A wheel balancer's bearing housing, 50 mm in diameter, is lowered through a slot in the chassis's end wall. The slot is 54 mm wide, round below the shaft axis and open up to the wall's top edge, 57.5 mm above the axis. Once the housing is in, the open part above it must be closed against grit and water. The wall has two holes for M5 screws, 37 mm to each side of the axis and 41 mm above it. The lid's skirt hangs down outside the wall to 52 mm above the axis, and its lower edge leaves 2 mm of room to the wall. The housing moves by microns while it measures, so anything that touches it spoils the reading. The cover bears no load and comes off for service. 600 a year.

Nothing may touch the housing, so the cover keeps the same distance as the slot: a half circle of 27 mm radius, 2 mm clear of the metal. The half circle is open at the bottom edge, which lies on the shaft's axis. The cover can therefore be set over the housing from above and taken off again with the shaft in place, which a closed ring couldn't.

It is a flat plate of 1 mm S235, laser cut, tumbled to take off the burrs and powder coated. At 90 mm wide it laps the wall by 18 mm on each side of the slot, with room for the two 5.5 mm screw holes. It is 55 mm high and reaches 3 mm up behind the lid's skirt, as 1 mm sheet fits into the 2 mm of room there. A 3 mm plate doesn't: it would have to end under the skirt, and at 51 mm high it would leave a slit 1 mm high and 54 mm long open to grit and water. The cover goes on before the lid and comes off after it.

The part in CadQuery (millimetres):

```python
"""Shaft cover: x from the wall's outer face, y from the chassis's front, z from its underside; the shaft's axis is at AXIS_Y, AXIS_Z."""

import cadquery as cq

SIDES = (-1, 1)
CLEAR = {3: 3.4, 4: 4.5, 5: 5.5, 6: 6.6, 8: 9, 10: 11}  # clearance holes by thread
AXIS_Y, AXIS_Z, SHAFT_GAP = 73, 83, 54
PLATE_W, PLATE_H, PLATE_T = 90, 55, 1  # reaches 3 up behind the lid's skirt, which leaves 2 of room
PLATE_SCREWS = [(AXIS_Y + s * 37, 124) for s in SIDES]

cover = (
    cq.Workplane("YZ")
    .center(AXIS_Y, AXIS_Z + PLATE_H / 2)
    .rect(PLATE_W, PLATE_H)
    .extrude(PLATE_T)
    .edges("|X")
    .fillet(3)
    .copyWorkplane(cq.Workplane("YZ"))
    .pushPoints([(AXIS_Y, AXIS_Z)])
    .circle(SHAFT_GAP / 2)
    .cutBlind(PLATE_T)
    .copyWorkplane(cq.Workplane("YZ"))
    .pushPoints(PLATE_SCREWS)
    .circle(CLEAR[5] / 2)
    .cutBlind(PLATE_T)
)

result = cover
```
